Under the camera of a stabiliser hangs a small box with a motion sensor and power outlets. The lid closes it from below and holds the circuit board firmly, because any movement of the board disturbs the sensor.

The box's lower rim is the datum. It measures 47 × 58 mm, with 4 mm corner radii and a 1.5 mm wall. The board is 43 × 54 × 1 mm and lies with its upper face level with the rim. Four posts in the box, 5 mm across, end at the rim at ±18, ±23.5 mm from the centre and press on the board. They are cored for 2.2 mm tapping screws, 9.5 mm long, of which 5 mm should bite. The board's soldered side faces the lid and must not touch it.

The temperature runs from -15 to 50 °C, with dust. 3,000 a year.

The board must be gripped between lid and box, so the lid gets four bosses under the box's posts. They are 5 mm across and end 1 mm below the box's rim, which is the board's thickness. One set of screws clamps lid, board and box together. A board sold as 1 mm may measure 0.9 mm, and if the lid's rim lay level with the box's, the two would meet with 0.1 mm of play left at the board, which the screws could only take up by bending the lid. The lid's rim therefore lies 0.2 mm lower. The bosses grip any board from 0.9 to 1.1 mm, and the rims stand 0.1 to 0.3 mm apart, less than the 0.8 mm that the box leaves open beside its power outlets.

The lid is a tray in PC-ABS, 4.3 mm deep with 1.5 mm walls, matching the box's outline. Its floor lies 2 mm under the board, clear of the soldered joints. Lid and board take 4.5 mm of each 9.5 mm screw and leave 5 mm to bite. The screws pass through 2.4 mm holes.

Injection moulding suits the thin walls and bosses at 3,000 a year. Everything draws one way, with no side cores and with 1 degree of draft on walls and bosses; the screw holes, only 3.5 mm deep, are straight. The floor meets the walls in a 0.8 mm radius and the bosses without one, and the outer bottom edge is rounded by 1 mm.

The part in CadQuery (millimetres):

```python
"""Sensor lid, as it hangs under the box: the box's rim lies at z = -26, and its centre at x = 0, y = 5."""

import cadquery as cq

INSIDE_R = 0.8
BOARD_T = 1
BOX_W = 47
BOX_L = 58
BOX_Y = 5
BOX_SEAM = -26
BOX_BOTTOM = -30.5
BOX_WALL = 1.5
BOX_SCREWS = [(a * 18, BOX_Y + b * 23.5) for a in (1, -1) for b in (1, -1)]


def box_plan(inset, z):
    plan = cq.Sketch().rect(BOX_W - 2 * inset, BOX_L - 2 * inset).vertices().fillet(4 - inset)
    return cq.Workplane("XY", origin=(0, BOX_Y, z)).placeSketch(plan)


SENSOR_Z = BOX_SEAM - BOARD_T
LID_RIM = BOX_SEAM - 0.2  # stands off the box's rim, so that the bosses grip a thin board too

lid_room = (
    box_plan(BOX_WALL, LID_RIM)
    .extrude(BOX_BOTTOM + BOX_WALL - LID_RIM, taper=1)
    .faces("<Z")
    .edges()
    .fillet(INSIDE_R)
)

bosses = (
    cq.Workplane("XY", origin=(0, 0, BOX_BOTTOM + 1))
    .pushPoints(BOX_SCREWS)
    .circle(5 / 2)
    .extrude(SENSOR_Z - BOX_BOTTOM - 1, taper=1)
)

holes = (
    cq.Workplane("XY", origin=(0, 0, BOX_BOTTOM))
    .pushPoints(BOX_SCREWS)
    .circle(2.4 / 2)
    .extrude(5)
)

piece = (
    box_plan(0, LID_RIM)
    .extrude(BOX_BOTTOM - LID_RIM, taper=1)
    .faces("<Z")
    .edges()
    .fillet(1)
    .cut(lid_room)
    .union(bosses)
    .cut(holes)
)

result = piece
```
